Two cord ends in a jumping microrobot need a firm grip, and one small fitting should serve both.

- First place: an aramid thread, 0.12 mm thick, passes twice through the fitting and ends in a 0.4 mm knot behind it. The knot must not pull in. The fitting is then joined firmly to the side of a nickel silver crimp 1.3 mm long and 0.8 × 0.6 mm in section.
- Second place: a 0.25 mm nickel-titanium wire comes up through an open-ended notch, 0.3 mm wide, in a thin plate. The fitting grips the wire's end and rests on the plate, so that the wire cannot slip back.
- Pull in either place: 0.75 N in use, 1.1 N at most.
- It is fitted by hand, next to delicate parts.
- Each fitting weighs on a robot of 110 mg, so keep it small.
- Forty a year.

A short piece of fine tube does both jobs. Brass C260 squeezes shut without springing open and takes solder well. The tube is parted off at 1.3 mm, the length of the crimp it sits beside, and pliers close it once it is threaded.

The crimped bore is 0.25 mm, which fits the wire. Two threads side by side measure only 0.24 mm, so the sleeve does not really squeeze them. The 0.4 mm knot does the holding, because it cannot enter the bore.

Closed, the sleeve is 0.8 mm wide and 0.6 mm thick. Over the 0.3 mm notch that leaves up to 0.15 mm to bear on each side, and more at the notch's closed end. The pliers leave a crease 0.1 mm deep along each flat side.

The part in build123d (millimetres):

```python
"""Crimp sleeve."""

from build123d import *

COIL_WIRE = 0.25
CRIMP_D, CRIMP_L = 0.8, 1.3
CRIMP_T, DENT, DENT_R = 0.6, 0.1, 0.2  # as the pliers leave it: flattened, with a crease along each side

with BuildPart() as tube:
    with BuildSketch():
        SlotOverall(CRIMP_D, CRIMP_T)
        Circle(COIL_WIRE / 2, mode=Mode.SUBTRACT)
        with Locations([(0, side * (CRIMP_T / 2 - DENT + DENT_R)) for side in (1, -1)]):
            Circle(DENT_R, mode=Mode.SUBTRACT)
    extrude(amount=CRIMP_L)

result = tube.part
```
